- Lining between a steel jaw and a beer keg; two jaws close on the keg from opposite sides. The jaw's shell will be shaped to suit the lining.
- Keg: stainless steel, 396 mm across, 73 kg full, diameter ±2 mm. The smooth band between its rolling hoops is 148 mm wide.
- Each jaw presses with 1,870 N, and opens 32 mm from the closed position.
- The keg often hangs below the clamp. It must stay held when wet, even if friction fails, and must not slide out endwise.
- The open jaws have to pass the keg's widest line.
- No scratches on the keg. Beer, water and a little machine grease reach the lining.
- It wears, and is replaced by the user's fitters.
- 4,000 a year.

A wet keg cannot be trusted to friction, so the pad has to reach under it. It runs 28° past the keg's widest line. There the keg is 198 × (1 − cos 28°) = 23 mm narrower on each side, which the 32 mm opening still clears. Without any friction, 2 × 1,870 × tan 28° = 1,990 N would be needed to force the jaws apart, against 716 N of weight.

On the clamp's side the pad covers 58°, so the keg also has a seat when it is pushed upward.

The width is 140 mm. It drops between the hoops with 4 mm to spare at each edge, and the hoops then stop the keg endwise.

NBR stands up to grease, beer and water, and does not scratch steel. A 6 mm thickness takes up small dents and differences between kegs.

The pad is a plain strip cut from sheet, curved over a form to the keg's 198 mm radius and glued to the shell. It needs no mould, and a fitter can cut a new one.

The model, in CadQuery:

```python
"""Jaw pad."""

import cadquery as cq

KEG_D = 396
JAW_PAD = 6
JAW_WIDTH = 140  # the pads lie between the keg's rolling hoops, which hold it endwise
JAW_ARC = (-58, 28)


def rolled(radius, thickness):
    """A strip round the keg, whose axis is z. Its end on the clamp's side lies on +x, and the keg's widest line, from which JAW_ARC counts, 58 degrees on from there."""
    return (
        cq.Workplane("XZ")
        .moveTo(radius + thickness / 2, 0)
        .rect(thickness, JAW_WIDTH)
        .revolve(JAW_ARC[1] - JAW_ARC[0], (0, 0, 0), (0, 1, 0))
    )


def make_jaw_pad():
    return rolled(KEG_D / 2, JAW_PAD)


result = make_jaw_pad()
```
